A mobile robot's wheel hangs on a swing arm, which pivots between the chassis's upright web and this part.

Datum: the pivot axis, square to the web, 73.5 mm above the steel floor plate.

- An M12 screw runs along the axis. A 54.4 mm sleeve and a 2.5 mm washer fill the space between web and part.
- The arm's eye has a radius of 26 mm and needs free swing.
- Room along the web: a column 37.5 mm from the axis on one side, a wheel arch 36 mm on the other.
- Room outward: 64 mm from the web.
- The arm is fitted from the side, so nothing may stand higher than 149 mm above the floor.
- Load at the screw: 5.2 kN in any direction square to it, and 0.8 kN along it.
- Workshop dirt and splash; 200 a year.

The part has to hold the outer end of a pivot 57 mm away from the web and pass the load into both web and floor. A flat plate on the floor alone would be weak against the push along the axis. So I bend one piece of 5 mm S235 into an L: the plate takes the screw, and its return runs back to the web. Both edges are welded, and the coating follows with the chassis.

The plate's inner face stands 56.9 mm from the web, which is sleeve plus washer. The return's inner face is 31 mm from the axis, 5 mm clear of the arm's eye. The height is 147 mm, just under the path by which the arm comes in.

At the 12.5 mm hole the load gives 5,200 / (12 × 5) = 87 MPa if the screw bears on the edge. Laser cutting and one bend need no special tool.

The part in build123d (millimetres):

```python
"""Pivot lug. The origin is on the pivot axis, at the plate's inner face. z runs away from the web, so DOWN points to the web; x runs toward the wheel arch, and the height lies along y."""

import math
from types import SimpleNamespace as Sizes
from build123d import *

CLEAR = {2: 2.4, 3: 3.4, 4: 4.5, 5: 5.5, 6: 6.6, 8: 9, 10: 11, 12: 12.5}
FLOOR_Z, FLOOR_T = 24, 4
FLOOR_TOP = FLOOR_Z + FLOOR_T
WEB_Y = 120
WEB_T = 5
WHEEL_R = 101.5
SWING_T = 48
BUSH = Sizes(bore=20, d=26, length=20, collar=32, flange=3)
SWING_Y = WEB_Y + BUSH.flange + 0.2
PIVOT_END, PIVOT_SHIM = SWING_Y + SWING_T + BUSH.flange + 0.2, 2.5
LUG_Y = PIVOT_END + PIVOT_SHIM
DOWN = (0, 0, -1)


def holes(points, d):
    """Round holes in the sketch at hand."""
    with Locations(*points):
        Circle(d / 2, mode=Mode.SUBTRACT)


def flange(start, end, way, side, t, radius, leg, angle=90, lead=0):
    """Bends a flange on to a sheet's edge. start and end lie on the face that becomes the outside; the sheet runs on along way for lead,
    turns toward side round that outer radius, and goes on for leg."""
    start, way, side = Vector(start), Vector(way).normalized(), Vector(side).normalized()
    centre, a = start + way * lead + side * radius, math.radians(angle)
    point = lambda r, q: centre + (way * math.sin(q) - side * math.cos(q)) * r
    run = (way * math.cos(a) + side * math.sin(a)) * leg
    arcs = [Edge.make_three_point_arc(*(point(r, a * k / 2) for k in range(3))) for r in (radius, radius - t)]
    root = [point(radius, 0), start, start + side * t, point(radius - t, 0)]
    tip = [point(radius, a), point(radius, a) + run, point(radius - t, a) + run, point(radius - t, a)]
    lines = [Edge.make_line(p, q) for chain in (root, tip) for p, q in zip(chain, chain[1:]) if (p - q).length > 1e-6]
    add(Solid.extrude(Face(Wire(arcs + lines)), Vector(end) - start))


h, back, bend = WHEEL_R - FLOOR_TOP, -25, 2.2 * WEB_T
with BuildPart() as lug:
    with BuildSketch():
        with Locations(((back + 30) / 2, 0)):
            Rectangle(30 - back, 2 * h)
        holes([(0, 0)], CLEAR[12])
    extrude(amount=WEB_T)
    flange((back, -h, WEB_T), (back, h, WEB_T), (-1, 0, 0), DOWN, WEB_T, bend, LUG_Y + WEB_T - WEB_Y - bend)

result = lug.part
```
